This skin closes the inner, downward face of a drone's right tail panel. The panel is a symmetric aerofoil 12% thick, 969 mm long, with a chord of 423 mm at the lower end and 226 mm at the upper. Distances run up from the lower end. Two control surfaces fill the trailing edge from 45 to 825 mm, hinged 95 mm ahead of it. Beside the hinge brackets at 45 and 435 mm sit two servos, 107 to 163 mm ahead of the hinge. Each must come out through this face and needs about 50 mm along the hinge to do so. A cover, taped to the skin 8 mm wide all round, closes each way out but for a slot in which the servo's arm swings. Ribs at 240 and 660 mm, a strip inside the nose and a web 20 mm ahead of the hinge support the skin, and so do the fairings at both ends, which reach 10 mm into it and are bonded there. Top speed puts up to 230 N on the whole panel. It stands in sun and rain; 60 a year.

The skin is half an aerofoil, parted at the leading edge, so it lifts off a simple mould without undercuts. I vacuum-form it in polycarbonate 1.2 mm thick and paint it. At 60 a year one mould is cheap, and ribs, strip and web give the thin sheet its stiffness: 230 N over 0.31 m² is only about 730 Pa.

The openings are routed after forming. One notch, open to the rear and 780 mm long, clears both control surfaces; it starts 10 mm ahead of the hinge line. Two windows of 68 x 72 mm let the servos out, and have 6 mm corner radii so that cracks don't start there.

At both ends the skin runs back to the trailing edge, where it meets its opposite half. The last 4 mm is trimmed away, because the scarfed edge gets too thin to handle. Forming leaves the sheet at its full thickness there, so the scarf is sanded on the inside, over about 4 mm and down to 0.6 mm at the trimmed edge.

CAD program (FreeCAD, mm):

```python
"""Right inner tail skin.

x runs aft from the drone's nose. The finished skin has its lower end at y = -40 and runs up the panel toward -y; its outside looks toward -z."""

import math
import FreeCAD as App
import Part
from FreeCAD import Vector

SPAN, LENGTH = 6540, 2974
BOND = 0.15  # bond line between a skin and what carries it
SKIRT = 8
OVERRUN = 8
FLAP_CHORD = 95
RUDDER_S = 85
RUDDER_PITCH = 390
COVE = 10  # the skins end this far ahead of the hinge
SERVO_BAY = (-168, -100, 3, 75)
BOOM_Z = 305
TAIL_X, TAIL_TOP_X, TAIL_Z, TAIL_ANGLE, TAIL_THICK, TAIL_WALL = 2543, 2748, 986, 40, 0.12, 1.2
TAIL_L = (TAIL_Z - BOOM_Z) / math.sin(math.radians(TAIL_ANGLE))
ELBOW = 50
PANEL_S = (40, TAIL_L - ELBOW)
TAIL_TRIM = 4  # cut from the scarf of the tail's skins


def curve(points):
    spline = Part.BSplineCurve()
    spline.interpolate(Points=points, Parameters=[float(k) for k in range(len(points))])
    return spline.toShape()


def skirted(points, side):
    """Closes an arch by a skirt that reaches past its rim."""
    a, b = points[0], points[-1]
    out, down = (b - a).normalize() * (SKIRT / 8), Vector(0, 0, -side * SKIRT)
    return Part.Wire([curve(points), *Part.makePolygon([b, b + out + down, a - out + down, a]).Edges])


def stretch(x0, x1):
    """All that lies between two stations."""
    return Part.makeBox(x1 - x0, SPAN, 2000, Vector(x0, -SPAN / 2, -1000))


def foil(shape, side, out=0, upto=None, steps=14):
    """One side (x, z) of an aerofoil, moved outward by out. shape: nose, chord, thickness, camber."""
    nose, chord, thick, camber = shape
    last = math.sqrt((upto - nose) / chord) if upto else 1

    def height(u):
        x = u * u
        return chord * (camber * x * (1 - x) * (1 - 0.45 * x) + side * 5 * thick * (0.2969 * u - 0.126 * x - 0.3516 * x**2 + 0.2843 * x**3 - 0.1036 * x**4))  # NACA four-digit thickness

    points = []
    for u in (last * k / steps for k in range(steps + 1)):
        along = Vector(2 * u * chord, (height(u + 1e-5) - height(u - 1e-5)) / 2e-5, 0).normalize()
        points.append((nose + chord * u * u - along.y * side * out, height(u) + along.x * side * out))
    return points


def half_foil(shape, y, wall, side, room=False):
    """Section of an upper or lower skin at y: its outside, or the room under it. The skins are scarfed at the trailing edge."""
    if room:
        return skirted([Vector(x, y, z) for x, z in foil(shape, side, -wall, sum(shape[:2]) + OVERRUN)], side)
    points = [Vector(x, y, z) for x, z in foil(shape, side)]
    return Part.Wire([curve(points), Part.makeLine(points[-1], points[0])])


def tail_section(s):
    nose = TAIL_X + (TAIL_TOP_X - TAIL_X) * s / PANEL_S[1]
    return nose, LENGTH - nose, TAIL_THICK, 0


def panel(shape_at, span, wall, side, room=False):
    """Half a straight panel. Its room runs on past both ends."""
    root, tip = span[0] - 60 * room, span[1] + 60 * room
    return Part.makeLoft([half_foil(shape_at(y), y, wall, side, room) for y in (root, (root + tip) / 2, tip)], True)


def window(x0, x1, y0, y1, radius):
    """A cutter along z: a rounded rectangle between these limits."""
    box = Part.makeBox(x1 - x0, y1 - y0, 600, Vector(x0, y0, -300))
    return box.makeFillet(radius, [e for e in box.Edges if e.BoundBox.ZLength > 599])


def servo_bay(w):
    x0, x1, w0, w1 = SERVO_BAY
    return window(x0, x1, w + w0, w + w1, 6)


def flap_cuts(at, pitch, side):
    """The bay of two control surfaces and, in the lower skin, the openings under their servos."""
    openings = [servo_bay(k * pitch) for k in (0, 1) if side < 0]
    return [cutter.translated(at) for cutter in (window(-COVE, FLAP_CHORD + 14, 0, 2 * pitch, 3.5), *openings)]


RUDDER_PLANE = Vector(LENGTH - FLAP_CHORD, RUDDER_S, 0)


def tail_cuts(side):
    return flap_cuts(RUDDER_PLANE, RUDDER_PITCH, side)


TAIL_SPAN = (PANEL_S[0] + BOND, PANEL_S[1] - BOND)
side = -1

sheet = panel(tail_section, TAIL_SPAN, TAIL_WALL, side)
sheet = sheet.cut(panel(tail_section, TAIL_SPAN, TAIL_WALL, side, room=True))
sheet = sheet.common(stretch(0, LENGTH - TAIL_TRIM))
sheet = sheet.cut(tail_cuts(side))

result = sheet.mirror(Vector(0, 0, 0), Vector(0, 1, 0))
Part.show(result)
```
